The pelvis of a small walking robot is an open tray, 21.5 mm deep with a 3 mm floor. It needs a lid that makes it stiff and carries the trunk.

Datum: middle of the tray's upper rim, x sideways, y back.
- Two drive bodies, 80 mm in diameter, stand up through it at x = ±78, y = 0.
- The tray has M4 threads 55.5 mm from each drive's axis, at five places 45 degrees apart round its outer side.
- Two trunk plates stand on top at x = ±17; M5 screws pass up into them at y = -38 and 38.
- Cable plugs need 20 mm openings at x = ±36, y = -48 and 48.
- A motion sensor is held by two M3 screws at x = 0, y = ±14.
- Body shells pass 1 mm above the top face.
- Bending across the pelvis: 31 N m on one leg, 77 N m at a drive's peak.
- 500 a year.

As a lid the plate works at a distance: its middle lies 22 mm from the middle of the tray's floor. A bending moment of 77 N m therefore becomes 3.5 kN of pull or push in the plate. At the drives, its weakest place, 53 mm of width remains beside the 81 mm hole. With 4 mm of thickness, less two countersunk screw holes, that is about 165 mm² and 21 MPa, little for 6061.

The 4 mm come from the screws. An M4 countersink is 2.2 mm deep and leaves 1.8 mm under the head, and the heads must be flush because the shells pass 1 mm above. The sensor's M3 threads also get 4 mm of grip.

The outline is a polygon with one rounded corner at each M4 screw, so metal reaches past the heads and is saved between them. It is flat, so it is laser-cut from sheet; the threads, countersinks and close holes follow on the mill. The drive holes leave 0.5 mm all round, since the plate doesn't locate the drives.

CAD program (OpenSCAD, mm):

```openscad
// Hip plate. The middle of the tray's upper rim, the brief's datum, lies at (0, 118, 89.5) here.

$fn = 96;
eps = 0.01;

M4_CLEAR = 4.5;
M5_CLEAR = 5.5;
SUNK_HEAD = 2.24;  // ISO 10642 head, in diameters

FACE_Z = 19;  // the mounting face
COLLAR_T = 11;
MEDIUM_D = 80;  // over the motor

LEFT = 1;
RIGHT = -1;
SIDES = [LEFT, RIGHT];
YAW_X = 78;  // output face of the yaw drive
YAW_Y = 118;
YAW_Z = 59;
HIP_PLATE_R = 67;
HIP_PLATE_CORNER = 12;
HIP_PLATE_T = 4;
PELVIS_TOP = YAW_Z + FACE_Z + COLLAR_T + 0.5;
HIP_PLATE_TOP = PELVIS_TOP + HIP_PLATE_T;
HIP_SCREW_R = 55.5;
HIP_SCREW_ANGLES = [-90, -45, 0, 45, 90];
HIP_CABLE_X = 36;
HIP_CABLE_Y = [166, 70];
HIP_CABLE_HOLE = 20;  // an XT60 plug passes
SPINE_X = 17;
SPINE_SCREWS = [80, 156];
IMU_HOLES = 28;

function polar(radius, angle) = radius * [cos(angle), sin(angle)];

// Corners of the right half, continued by their mirror image.
function both_sides(corners) =
    concat(corners, [for (i = [len(corners) - 1 : -1 : 0]) [-corners[i].x, corners[i].y]]);

module outline(corners, radius) {
    offset(r = radius) offset(delta = -radius) polygon(corners);
}

// Cuts down from the origin, with the head flush.
module countersunk(m, clear, length) {
    head = SUNK_HEAD * m;
    depth = (head - clear) / 2;
    translate([0, 0, -length - eps]) cylinder(d = clear, h = length + 2 * eps);
    translate([0, 0, -depth]) cylinder(r1 = clear / 2, r2 = head / 2 + eps, h = depth + eps);
}

module hip_plate_screws() {
    for (side = SIDES, a = HIP_SCREW_ANGLES) {
        p = [YAW_X, YAW_Y] + polar(HIP_SCREW_R, a);
        translate([side * p.x, p.y]) children();
    }
}

module spine_screws() {
    for (side = SIDES, y = SPINE_SCREWS) translate([side * SPINE_X, y]) children();
}

module hip_cable_holes() {
    for (side = SIDES, y = HIP_CABLE_Y) translate([side * HIP_CABLE_X, y]) children();
}

module imu_screws() {
    for (k = [-1, 1]) translate([0, YAW_Y + k * IMU_HOLES / 2]) children();
}

corners = [for (a = HIP_SCREW_ANGLES) [YAW_X, YAW_Y] + polar(HIP_PLATE_R, a)];

difference() {
    translate([0, 0, PELVIS_TOP]) linear_extrude(HIP_PLATE_T) difference() {
        outline(both_sides(corners), HIP_PLATE_CORNER);
        for (side = SIDES) translate([side * YAW_X, YAW_Y]) circle(d = MEDIUM_D + 1, $fn = 192);
        spine_screws() circle(d = M5_CLEAR);
        hip_cable_holes() circle(d = HIP_CABLE_HOLE);
        imu_screws() circle(d = 3);  // tapped
    }
    translate([0, 0, HIP_PLATE_TOP]) hip_plate_screws() countersunk(4, M4_CLEAR, HIP_PLATE_T);
}
```
